When a withdrawable breaker is cranked in, a 6 mm thick steel ramp on each of its sides drives in over a roller like this one and swings a lever that opens a safety shutter. The roller turns on a 10 mm steel shoulder, 20 mm long between lever and screw head, and the ramp's near face runs 2 mm in from the head's end; with the shutter shut, the shoulder's axis stands 17.6 mm from the ramp's centre plane, and the ramp's nose, 10 mm high, must enter without touching. A spring pulls the lever with about 140 N at 144 mm from its pivot, which puts 140 × 144 / 55 = 370 N on the roller, for months while the breaker is in service; condensation occurs, nobody greases it, and 1200 are needed a year.

No grease and damp air speak for nylon on a steel pin: it runs dry, doesn't rust and spares the ramp. The shape is a plain ring, so I turn it from rod; 1200 a year don't pay for a mould.

The outside is 20 mm. With the shutter shut, that leaves 17.6 − 10 − 5 = 2.6 mm between roller and the ramp's nose.

The bore is 10.2 mm on a 10 mm shoulder, because nylon doesn't keep its size. In damp air the free ring swells and its bore widens with it; drying out and 40 K of cold shrink the bore by about 0.1 mm together, and a close fit would then seize. A length of 19.6 mm leaves 0.4 mm of end play and covers the ramp's whole thickness. On the pin, 370 N over 10 x 19.6 mm makes 1.9 MPa on average, and about 5 MPa at one end, since the ramp bears 5 mm off the middle.

The roller stands still under load for months. Whether it takes a flat there is to be tested.

The model, in OpenSCAD:

```openscad
// Short roller.

$fn = 96;

NYLON_BORE = 10.2;
PLAY = 0.2;  // end play of levers, rollers and collars
SHUTTER_LEVER_T = 5;
ROLLER_D = 20;
ROLLER_X = 297;
SHUTTER_FACE = 322;  // outer face of the lower lever

bore = NYLON_BORE;
outside = ROLLER_D;
length = SHUTTER_FACE - SHUTTER_LEVER_T - ROLLER_X - 2 * PLAY;
eps = 0.01;

difference() {
    cylinder(d = outside, h = length);
    translate([0, 0, -eps])
        cylinder(d = bore, h = length + 2 * eps);
}
```
